Outlet for skim milk from a centrifuge bowl turning at 10,000 rpm.

- Datum: the bowl's axis.
- It sits in a plain radial 6 mm hole in the bowl's neck, whose wall lies between radii 16 and 20 mm.
- The milk's free surface inside must settle at radius 14 mm.
- Inside the neck it stands in a flute 7 mm wide that reaches in to radius 11.5 mm; the milk comes up this flute.
- Outside, the stream must fly clear into a standing pan, whose lip is at radius 23.5 mm and 5.5 mm below the hole's centre.
- Flow: about 8 mL/s through each nozzle.
- It must stay put at speed and through daily washing.
- Two in each bowl: 3,000 a year.

This nozzle is a weir: milk runs out once its surface reaches the inner end. So the length does the work. It runs from radius 14 to 20 mm, 6 mm in all, standing 2 mm into the neck and ending flush outside.

I turn it from stainless 304 bar and passivate it. The outside is 6.04 mm for a press fit in the 6 mm hole. It weighs about 0.76 g, so at 10,000 rpm it pulls outward with 0.00076 × 1,047² × 0.017 = 14 N, which the press fit has to hold. A 0.3 mm chamfer on the inner end leads it in from outside.

The bore is 4 mm. Its 12.6 mm² would pass 8 mL/s at only 0.6 m/s, so under spin it runs part full and the inner edge sets the level. The stream's lower edge leaves 3.5 mm above the pan's lip.

CAD program (CadQuery, mm):

```python
"""Skim nozzle. Z runs outward along its bore, from the inner end at z = 0, which stands 14 mm from the bowl's axis."""

import cadquery as cq

HOOD_NECK = 20
SKIM_IN = 14

SKIM_NOZZLE = [
    (2, 0),
    (3.02 - 0.3, 0),
    (3.02, 0.3),
    (3.02, HOOD_NECK - SKIM_IN),
    (2, HOOD_NECK - SKIM_IN),
]

result = (
    cq.Workplane("XZ")
    .polyline(SKIM_NOZZLE)
    .close()
    .revolve(360, (0, 0, 0), (0, 1, 0))
)
```
